Racing drones meet gates nose first. We need a bumper that takes a 10 g frontal hit, 120 N, and passes it to the pod's two aluminium side plates, not to the thin camera hood between them. It is also the craft's face to the spectators, so some character is welcome.

Positions are from the craft's centre line and deck, y to the rear. The side plates cover x = 14.5 to 21.5 on both sides. Their fronts are upright at y = -58 up to 19.5 mm, then slope back at 41 degrees to the deck. The hood lies flush between them. Two 2.2 mm tapping screws come forward through it at x = ±6.5, 15.5 mm up, and stand out 4.7 mm.

The camera's 11 mm lens pivots at y = -40.5, 20.5 mm up, and reaches 14.5 mm. At its lowest it points 20 degrees up and must stay free. Yearly need: 300.

The face is a handlebar moustache laid across the slope, about 54 mm wide, so it reaches past the 43 mm pod on both sides. It is 3 mm thick with edges rounded 1.2 mm, and each lobe swells further out.

The load path is a heel under the moustache. It fills the space in front of the upright faces and bears on both side plates. With roughly 6 x 13 mm of contact on each, between the plates' 0.5 mm chamfers, 120 N on the plates alone gives less than 1 MPa. A back flat right across would also press on the flush hood over the 29 mm between them, which the brief rules out, so the back of heel and moustache is recessed 0.5 mm from x = -15 to 15.

The bumper thus bridges 30 mm. A narrow edge that strikes its middle gives 120 N x 30 mm / 4 = 900 N mm, or about 30 MPa, and bends it less than 0.3 mm, so it stays clear of the hood. For this the middle of the moustache is carried 7 mm down from the knee, along the slope's line; 4.6 mm would give over 50 MPa, more than PA12's 48.

The bumper is screwed to the hood before the side plates go on, so a 0.5 mm shim lies in the recess while the screws are turned in, only until their heads touch, and is then drawn out downward. Two slots, open at its top, let it pass the screws. Without it the screws pull the bumper back onto the hood, and the heel stands in the plates' way. The screws only hold the bumper on. They enter 1.7 mm pilot holes, 4.9 mm deep from the recess, from behind, so no heads show, and grip over 4.2 mm.

A round hollow leaves 0.6 mm about the lens at its lowest tilt.

PA12 is tough enough for repeated knocks, and sintering makes the free shape without a mould at 300 a year. It is printed face down for a smooth front.

The model, in build123d:

```python
"""Nose bumper. A handlebar moustache across the nose. A heel under it bears on the fronts of both pod sides"""

import math
from build123d import *

POD_IN = 14.5
SIDE_T = 7
POD_H = 38
POD_OUT = POD_IN + SIDE_T
KNEE = (-58, 19.5)
BROW = (-38, 37)
NOSE_ANGLE = math.degrees(math.atan2(BROW[1] - KNEE[1], BROW[0] - KNEE[0]))
CAMERA_AT = (-40.5, 20.5)
LENS_D = 11
LENS_REACH = 14.5
TILT_RANGE = (20, 50)
BUMPER_T = 3
BUMPER_BLEND = 1.2
BUMPER_SCREW = (6.5, 15.5)
HOOD_GAP = 0.5  # the bumper bears on the pod sides alone, clear of the hood between them
MOUSTACHE = [(0, 2, 2), (6.5, 6.6, 7), (20.2, -3.1, 3.8), (25, 0.6, 2.2), (19.8, 4.2, 1.3), (22, 6.5, 1.3), (27.5, 2, 4.5), (25, -9, 9), (10.5, -11.2, 16), (0, -7, 2)]
PILOT_22 = 1.7
UP = (Align.CENTER, Align.CENTER, Align.MIN)
NOSE_PLANE = Plane((0, *KNEE), x_dir=(1, 0, 0), z_dir=Vector(0, 0, 1).rotate(Axis.X, NOSE_ANGLE))


def both_sides(half):
    return half + [(-x, *rest) for x, *rest in reversed(half)]


def path(corners, close=False):
    """Lines through corners (x, y) or (x, y, radius)."""
    radii = [c[2] if len(c) > 2 else 0 for c in corners]
    with BuildLine() as line:
        if any(radii):
            FilletPolyline(*[c[:2] for c in corners], radius=radii if close else radii[1:-1], close=close)
        else:
            Polyline(*corners, close=close)
    return line.wire()


def outline(corners, plane=Plane.XY, grow=0):
    """The face inside those corners, on a plane, grown all round."""
    wire = path(corners, close=True)
    face = Face(wire.offset_2d(grow) if grow else wire)
    return plane * (face if face.normal_at().Z > 0 else -face)


lobe = NOSE_PLANE.offset(BUMPER_T - 3.6).location * Pos(10.5, -2.6) * Rot(0, 0, -25)
moustache = outline(MOUSTACHE + [(-x, t, r) for x, t, r in reversed(MOUSTACHE) if x], NOSE_PLANE)
with BuildPart() as heel:
    extrude(moustache, -KNEE[1])
    with Locations((0, KNEE[0], 0)):
        Box(2 * POD_OUT, 20, POD_H, align=(Align.CENTER, Align.MAX, Align.MIN), mode=Mode.INTERSECT)
with BuildPart() as swell:  # of each lobe
    with BuildSketch(Plane(lobe)):
        Ellipse(11.5, 5.4)
        split(bisect_by=Plane.XZ)
    revolve(axis=Axis.X.located(lobe))
    split(bisect_by=NOSE_PLANE.offset(BUMPER_T))
    mirror(about=Plane.YZ)
with BuildPart() as bumper:
    extrude(moustache, BUMPER_T)
    fillet(bumper.faces().sort_by(Axis(NOSE_PLANE.origin, NOSE_PLANE.z_dir))[-1].edges(), BUMPER_BLEND)
    add([heel.part, swell.part])
    hood = outline([(KNEE[0], 0), KNEE, BROW, (BROW[0], 0)], Plane.YZ, HOOD_GAP)
    extrude(hood, POD_IN + HOOD_GAP, both=True, mode=Mode.SUBTRACT)  # recess over the hood
    with Locations(Pos(0, *CAMERA_AT) * Rot(90 - TILT_RANGE[0], 0, 0)):  # room for the lens at its lowest
        Cylinder(LENS_D / 2 + 0.6, LENS_REACH + 0.6, align=UP, mode=Mode.SUBTRACT)
    with BuildSketch(Plane.XZ.offset(-KNEE[0])), Locations(*both_sides([BUMPER_SCREW])):
        Circle(PILOT_22 / 2)
    extrude(amount=5.4, mode=Mode.SUBTRACT)

result = bumper.part
```
